We need the piece that closes the underside of a bench robot's base and carries its power supply. 100 a year.

Datum: middle of the base, x right, y rear. The opening is 335 × 369 mm with R22.5 corners. Inside it, six bosses for 4.2 mm screws end 1 mm above the rim, at (±147, ±167) and (±149, 8).

On the inner side sit:
- a 24 V supply, 760 g, with M4 threads at x 57 and 107, y -105 and 45; its case must be earthed
- a 40 mm fan at (-110, -95), screwed at (-16, -16) and (16, 16) from its middle, drawing air from below
- an M4 earth stud at (-105, 160).

Warm air has to leave below a stepper at (0, 146) and past the supply's rear end, near (82, 115).

Four rubber feet, 30 mm across and 8 mm high, go underneath at (±128, ±155). With the loaded bed right forward, the front two carry up to 60 N each. Indoor use.

The supply's case has to be earthed. A lead from the stud does that, and a sheet-metal cover adds a second path through the supply's screws. The bosses end 1 mm above the rim, and 1 mm galvanised steel fills that step flush. It is flat, so a laser cuts it complete and no tool is needed for 100 a year. The zinc is already on the sheet.

The outline is 334.4 × 368.4 mm, 0.3 mm clear of the opening all round. The corner feet stand about 22 mm from the nearest screws, so the 60 N on each front one has a short way to the bosses.

Air enters through seven slots 3 mm wide that fill a 36 mm circle under the fan. It leaves through two groups of nine slots, 44 × 3 mm, one under the stepper and one behind the supply. The outlets have more than three times the inlet's area, so they don't throttle the fan. Slots of 3 mm also keep fingers out.

The part in FreeCAD (millimetres):

```python
"""Bottom cover."""

import math
import FreeCAD as App
import Part
from FreeCAD import Vector

CLEAR = {2: 2.4, 2.2: 2.6, 2.9: 3.3, 3: 3.4, 3.5: 4, 4: 4.5, 4.2: 4.7, 5: 5.5}
BASE_W = 340
BASE_D = 374
BASE_R = 25
BASE_WALL = 2.5
COVER_T = 1
COVER_SCREWS = [(side * x, y) for side in (-1, 1) for x, y in ((147, -167), (149, 8), (147, 167))]
SUPPLY_AT = (82, -30)
SUPPLY_HOLES = [(x, y) for x in (-75, 75) for y in (-25, 25)]
FAN_AT = (-110, -95)
FAN_HOLES = [(-16, -16), (16, 16)]
EARTH_AT = (-105, 160)
Y_MOTOR_Y = 146


def level(points, z, origin=(0, 0)):
    return [Vector(origin[0] + x, origin[1] + y, z) for x, y in points]


def holes(points, d, depth):
    return [Part.makeCylinder(d / 2, depth, p) for p in points]


def slot(x, y, length, width):
    """A slot along Y through the cover, centred at x, y."""
    r = width / 2
    h = length / 2 - r
    a, b = Vector(x + r, y - h, 0), Vector(x + r, y + h, 0)
    c, d = Vector(x - r, y + h, 0), Vector(x - r, y - h, 0)
    wire = Part.Wire([
        Part.LineSegment(a, b).toShape(),
        Part.Arc(b, Vector(x, y + h + r, 0), c).toShape(),
        Part.LineSegment(c, d).toShape(),
        Part.Arc(d, Vector(x, y - h - r, 0), a).toShape(),
    ])
    return Part.Face(wire).extrude(Vector(0, 0, COVER_T))


SUPPLY_SCREWS = [(SUPPLY_AT[0] + y, SUPPLY_AT[1] + x) for x, y in SUPPLY_HOLES]

gap = BASE_WALL + 0.3
width = BASE_W - 2 * gap
depth = BASE_D - 2 * gap
cover = Part.makeBox(width, depth, COVER_T, Vector(-width / 2, -depth / 2, 0))
corners = [e for e in cover.Edges if e.BoundBox.ZLength > COVER_T / 2]
cover = cover.makeFillet(BASE_R - gap, corners)

cuts = []
for k in range(-3, 4):
    cuts.append(slot(FAN_AT[0] + 4.6 * k, FAN_AT[1], 2 * math.sqrt(18**2 - (4.6 * k) ** 2), 3))
for x, y in ((0, Y_MOTOR_Y), (SUPPLY_AT[0], 115)):  # the air leaves past the Y motor and the supply
    for k in range(-4, 5):
        cuts.append(slot(x + 8 * k, y, 44, 3))
cuts += holes(level(COVER_SCREWS, 0), CLEAR[4.2], COVER_T)
cuts += holes(level(SUPPLY_SCREWS + [EARTH_AT], 0), CLEAR[4], COVER_T)
cuts += holes(level(FAN_HOLES, 0, FAN_AT), CLEAR[3], COVER_T)

result = cover.cut(cuts)
Part.show(result)
```
